Where an air tube enters the first clip on a finger, the hole is far too big for it. Fill that gap, and hold the tube steady as the hand moves so that it doesn't work on its barb.

The tube is polyurethane, 6 mm outside, and runs through the centre. The clip's end wall is 1.5 mm thick with a round opening of 12.1 mm. Behind the wall is a pocket of 13.4 mm, and 2.7 mm past the wall's inner face the clip's hooks begin, so stay clear of them. The clip opens in two halves along the tube's axis, so the piece can be laid in from above. The tube is pushed through afterwards, from outside. A separate clamp at the wrist takes the pull of the hose. Sweat and wiping are normal. 50,000 a year.

A hard bush would rattle or mark the tube, so this is a soft grommet, moulded in TPU. Its neck is 12.2 mm in the 12.1 mm opening, so the two clip halves just nip it. A 13.1 mm lip behind the wall and a 13.1 mm rim outside keep it from sliding either way. The lip ends 1.5 mm past the wall's inner face, well short of the hooks.

The bore does the holding. It starts at 6.8 mm, so the tube finds its way in from outside, is down to 6 mm at the wall, and narrows to 5.6 mm at the inner end, where it grips. This taper also lets one pin form the whole bore and draw out toward the wide end. The rim is 1.2 mm thick and covers the edge of the opening.

The model, in build123d:

```python
"""Tube collar. A soft grommet that holds the tube in the opening of the base clip.

The origin is on the tube's axis, at the middle of the clip's length; X points into the clip.
The inner face of the end wall lies at X = -7.25.
"""

from build123d import *

CLIP_LENGTH = 17.5
CLIP_END_WALL = 1.5
NOTCH_RADIUS = 0.3
NECK_DIAMETER = 12.2
NECK_LENGTH = 3
LIP_DIAMETER, LIP_AT = 13.1, CLIP_END_WALL + 0.1  # behind the clip's end wall
TUBE_DIAMETER = 6
TUBE_GRIP = 5.6  # the inner end of the bore, tight on the tube
COLLAR_DIAMETER, COLLAR_RIM = LIP_DIAMETER, 1.2


def turned(outline, notches=()):
    """A round piece about X from its half section, with those inside corners rounded."""
    with BuildPart() as part:
        with BuildSketch() as half:
            Polygon(*outline, align=None)
            for corner in notches:
                fillet(half.vertices().sort_by_distance(corner)[0], NOTCH_RADIUS)
        revolve(axis=Axis.X)
    return part.part


NECK_END = CLIP_LENGTH / 2 - NECK_LENGTH
COLLAR_WAY = [(-CLIP_LENGTH / 2 - COLLAR_RIM, TUBE_DIAMETER / 2 + 0.4), (-CLIP_LENGTH / 2, TUBE_DIAMETER / 2), (-NECK_END, TUBE_GRIP / 2)]

face, neck, rim, lip = -CLIP_LENGTH / 2, NECK_DIAMETER / 2, COLLAR_DIAMETER / 2, LIP_DIAMETER / 2

result = turned([(face - COLLAR_RIM, rim), (face, rim), (face, neck), (face + LIP_AT, neck), (face + LIP_AT, lip), (-NECK_END, lip),
               *COLLAR_WAY[::-1]])
```
